A display lizard needs a fixed eyeball that looks 44° forward of straight outward, and one design must serve both sides, 40 a year. From the eyeball's centre, a 3 mm steel plate has its outer face 36 inward, with an 8.4 mm hole 19 behind the axis of a 6 mm lid shaft, which comes through the plate and ends 9 short of the eye's centre. A lid shell of 28 mm inner and 30 mm outer radius turns with that shaft round the eye, sweeping from 47° below straight ahead, up over the top, to 153°; its 22 mm hub surrounds the shaft between plate and eye. The eye is seen closely, outdoors, and carries no load but a touch.

I print the eye in tinted resin: ball, pupil and stem come out as one piece, and 40 a year don't justify a mould. Left bare, printed resin yellows and turns brittle in sunlight, and its layers show from close by. The ball is therefore sanded smooth and sprayed with a UV-blocking clear lacquer before it is fitted, with the peg and the shaft's hole masked.

The ball has a radius of 27, which leaves 1 mm under the lid, ample for the thin coat of lacquer. A 6.2 mm hole, 20 deep, takes the last 18 mm of the lid shaft. The shaft therefore centres the eye in the lid, and turns freely in it.

The eye must not turn with the shaft, so a 12 mm stem stands on the plate, 19 mm straight behind the axis. That is the sector the lid never enters: the stem starts at about 162°, past the lid's 153°. It also clears the hub by 2 mm. Its shoulder rests on the plate, and an 8 mm peg is glued into the hole.

The pupil is a tapered pit, 9 wide and 10 deep, which looks dark without paint. The shape is even above and below, so turning it over makes the other eye.

The model, in build123d:

```python
"""Eye. Its x is the lids' shaft, whose end centres it, and its pupil, a pit, looks GAZE toward -y. The stem stands on the eye plate, with its peg glued in."""

from build123d import *

EYE = Vector(127, -799, 866)
EYE_R = 27
GAZE = 44
PUPIL_D = 9
PUPIL_DEPTH = 10
LID_SHAFT = 6
EYE_PLATE_X = 88
EYE_PLATE = 3
EYE_STEM = (12, 19, 8)
EYE_PILOT = 18
LEFT = Vector(1, 0, 0)

stem, offset, peg = EYE_STEM
with BuildPart() as eye:
    Sphere(EYE_R)  # sanded, then sprayed with UV-blocking clear lacquer, with the peg and the shaft's hole masked
    for diameter, foot in ((stem, EYE_PLATE_X + EYE_PLATE), (peg, EYE_PLATE_X)):
        with BuildSketch(Plane.YZ):
            with Locations((offset, 0)):
                Circle(diameter / 2)
        extrude(amount=foot - EYE.X)
    with BuildSketch(Plane.YZ.offset(-EYE_R)):
        Circle(LID_SHAFT / 2 + 0.1)
    extrude(amount=EYE_PILOT + 2, mode=Mode.SUBTRACT)
    with BuildSketch(Plane((0, 0, 0), z_dir=LEFT.rotate(Axis.Z, -GAZE)).offset(EYE_R)):
        Circle(PUPIL_D / 2)
    extrude(amount=-PUPIL_DEPTH, taper=18, mode=Mode.SUBTRACT)

result = eye.part
```
